Design the wheel that takes a 3.5:1 step in a servo's gear train, driven by a 10-tooth pinion of module 0.4, 20° pressure angle and +0.5 shift, with 3.5 mm of tooth length, on an axis 9.3 mm away. It sits on, and must turn with, the toothed stub of another pinion (10 teeth, module 0.5, +0.5 shift, turned down to 5.315 mm), passing on 1.8 N·m at stall in either direction. There is 3.5 mm of height between the gear below and the ceiling above, and a Ø6.6 hub stands 11 mm from the wheel's axis; the train is greased, and 10,000 wheels are needed a year.

Thirty-five teeth give 3.5:1. Standard centres would be 9.0 mm, so a +0.32 shift fills the 9.3 mm and thickens the teeth. The tip diameter comes to 14.98 mm, which passes the neighbouring hub with 0.2 mm to spare.

At stall the teeth carry 1,790 / 7.23 = 247 N. A 2.8 mm face spreads that to 88 N/mm and still leaves running clearance above and below. That load calls for hardened steel; 420 stainless also resists damp. The wheel is turned, broached, hobbed, hardened and ground.

The hole is broached to the stub's own tooth form, 4.6 to 5.3 mm across, with 0.005 mm of play on each flank. Ten teeth, 0.35 high, carry the torque at about 74 MPa if they share it evenly. The stub's tips press lightly at 5.3 mm and only centre the wheel. A 0.15 mm countersink eases one edge of the hole.

The part in FreeCAD (millimetres):

```python
"""Third wheel, drawn upside down: z = 0 is the face towards the ceiling, and the stub enters at the countersunk face."""

import math
import FreeCAD as App
import Part
from FreeCAD import Vector


class Gear:
    def __init__(self, module, teeth, shift, addendum):
        self.module, self.teeth, self.shift, self.addendum = module, teeth, shift, addendum


PRESSURE_ANGLE, BACKLASH = 20, 0.015
THIRD_WHEEL = Gear(0.4, 35, 0.32, 0.9)
THIRD_PINION = Gear(0.5, 10, 0.5, 0.9)
GEAR_EDGE = 0.15
THIRD_FACE = 2.8
THIRD_HOLE = (5.3, 4.6)  # major, minor
STUB_PLAY = 0.005  # on each flank


def polar(r, angle):
    return Vector(r * math.cos(angle), r * math.sin(angle), 0)


def tip_d(gear):
    return gear.module * (gear.teeth + 2 * gear.addendum + 2 * gear.shift)


def half_tooth(gear, r):
    """Half the angle that a tooth fills at the radius r."""
    angle, pitch_r = math.radians(PRESSURE_ANGLE), gear.module * gear.teeth / 2
    pressure = math.acos(min(pitch_r * math.cos(angle) / r, 1))
    at_pitch = (gear.module * (math.pi / 2 + 2 * gear.shift * math.tan(angle)) - BACKLASH) / (2 * pitch_r)
    return at_pitch + math.tan(angle) - angle - math.tan(pressure) + pressure


def stub_hole_corners(gear, hole):
    """Outline of the broach that cuts a wheel's hole to the stubs of the pinion gear."""
    major, minor = hole
    flank = [(minor + (major - minor) * k / 3) / 2 for k in range(4)]
    side = [(r, half_tooth(gear, r) + STUB_PLAY / r) for r in flank]
    tooth = [*[(r, -angle) for r, angle in side], (flank[-1], 0), *reversed(side)]
    return [polar(r, angle + 2 * math.pi * k / gear.teeth) for k in range(gear.teeth) for r, angle in tooth]


def teeth(gear):
    """Involute spur teeth with profile shift and backlash; the first tooth points along +x."""
    m, z = gear.module, gear.teeth
    root_r, tip_r = m * (z / 2 + gear.shift - 1.25), tip_d(gear) / 2
    foot_r = root_r + m / 4  # under it the tooth space is rounded
    radii = [foot_r + (tip_r - foot_r) * (k / 4) ** 1.5 for k in range(5)]
    flank = [(r, half_tooth(gear, r)) for r in radii]
    half_foot, half_tip = flank[0][1], flank[-1][1]
    step = 2 * math.pi / z
    edges = []
    for k in range(z):
        middle = k * step
        rising, falling = Part.BSplineCurve(), Part.BSplineCurve()
        rising.interpolate([polar(r, middle - angle) for r, angle in flank])
        falling.interpolate([polar(r, middle + angle) for r, angle in reversed(flank)])
        tip = Part.Arc(polar(tip_r, middle - half_tip), polar(tip_r, middle), polar(tip_r, middle + half_tip))
        root = Part.Arc(polar(foot_r, middle + half_foot), polar(root_r, middle + step / 2), polar(foot_r, middle + step - half_foot))
        edges += [curve.toShape() for curve in (rising, tip, falling, root)]
    return Part.Face(Part.Wire(edges))


def flat_wheel(gear, face, its_pinion, hole):
    minor_r = hole[1] / 2
    wheel = teeth(gear).extrude(Vector(0, 0, face))
    wheel = wheel.cut(Part.makeCylinder(minor_r, face))
    wheel = wheel.cut(Part.makeCone(minor_r, minor_r + GEAR_EDGE, GEAR_EDGE, Vector(0, 0, face - GEAR_EDGE)))
    corners = stub_hole_corners(its_pinion, hole)
    broach = Part.Face(Part.makePolygon(corners + corners[:1])).extrude(Vector(0, 0, face))
    return wheel.cut(broach)


result = flat_wheel(THIRD_WHEEL, THIRD_FACE, THIRD_PINION, THIRD_HOLE)
Part.show(result)
```
